The operator of a lifting arm steers the lift with a small handle on a flexible lead. Design its body, to be held in one fist with the thumb on top. 25 a year.

It has to take, measured from the lower end:
- On top, a thumb rocker with an M22 x 1.5 thread 12 long, a Ø20 body reaching 60 mm down and a Ø40 face. Face and rocker together stand 7 mm high.
- Under the fingers, an enabling switch with an M16 x 1 neck, 20 long, about 110 mm up.
- A quarter turn from the switch, an M12 cable gland for the lead, low enough to clear the hand.

Wires run inside from the gland to both switches. When not in use, the handle hangs in a rubber clip made for 35 to 40 mm and must not slide down through it. It gets dropped on concrete, and hands are sometimes wet.

A mould would not pay for 25 bodies, so I turn it from acetal rod. Acetal is tough when dropped, shrugs off water, insulates and takes fine threads.

The grip is Ø36, which suits both the fist and the rubber clip. The top widens to Ø54 over 22 mm. That collar hangs on the clip, and it stands out 7 mm round the rocker's face, which shields it in a fall on the side. On a flat top the rocker would stand 7 mm above the rim and land first in a fall on its head. So its face sits in a recess, Ø42 and 8 mm deep: the rim stands 1 mm above the rocker and lands in its place, with a wall of 6 mm. Overall length is 196.

A Ø20.5 bore runs from the top down to 43 mm above the base. It clears the rocker's body and gives the wires their way past the switch. The last 43 mm stay solid. The wall is 7.75 mm, enough thread for gland and switch.

The rocker screws into a 15 mm deep thread, which runs from the recess's floor to 23 mm below the rim. The switch sits at 110 mm, below the end of the rocker's body at 128; the switch's neck ends at 118. The gland enters at 55 mm, under the hand. Neither finds a flat to seal on: on the round grip their flanges stand off at the sides, the gland's by up to 1.6 mm and the switch's by 3. Wet hands would let water in to the contacts there, so I have both threads set in neutral-cure silicone; the acetic kind corrodes contacts. The rocker's thread gets it too, because its recess holds water. Whoever changes one of the three seals it afresh. The top and bottom rims carry 1 and 2 mm chamfers.

The part in CadQuery (millimetres):

```python
"""Handle body."""

import cadquery as cq

HANDLE_D = 36
HANDLE_L = 196
HANDLE_CAP = (54, 22)
HANDLE_BORE = 20.5
HANDLE_LEAD_Z = 55
ENABLE_Z = 110
ENABLE_M = 16

ROCKER_M = 22
ROCKER_THREAD = 15
ROCKER_RECESS = (42, 8)  # sinks the rocker 1 below the rim, which then lands first in a fall

r, cap, neck = HANDLE_D / 2, HANDLE_CAP[0] / 2, HANDLE_L - HANDLE_CAP[1]
body = (
    cq.Workplane("XZ")
    .polyline([(0, 0), (r - 2, 0), (r, 2), (r, neck), (cap, neck), (cap, HANDLE_L - 1), (cap - 1, HANDLE_L), (0, HANDLE_L)])
    .close()
    .revolve(360, (0, 0, 0), (0, 1, 0))
)
top = cq.Workplane("XY", origin=(0, 0, HANDLE_L))
body = (
    body.copyWorkplane(top)
    .cboreHole(HANDLE_BORE, *ROCKER_RECESS, HANDLE_L - HANDLE_LEAD_Z + 12)
    .copyWorkplane(top.workplane(offset=-ROCKER_RECESS[1]))
    .hole(ROCKER_M, ROCKER_THREAD)
)
# Gland and switch have no flat to seal on: their threads are set in sealant, like the rocker's
body = body.cut(cq.Workplane("YZ", origin=(-r, 0, HANDLE_LEAD_Z)).circle(12 / 2).extrude(r))
body = body.cut(cq.Workplane("XZ", origin=(0, r, ENABLE_Z)).circle(ENABLE_M / 2).extrude(r))

result = body
```
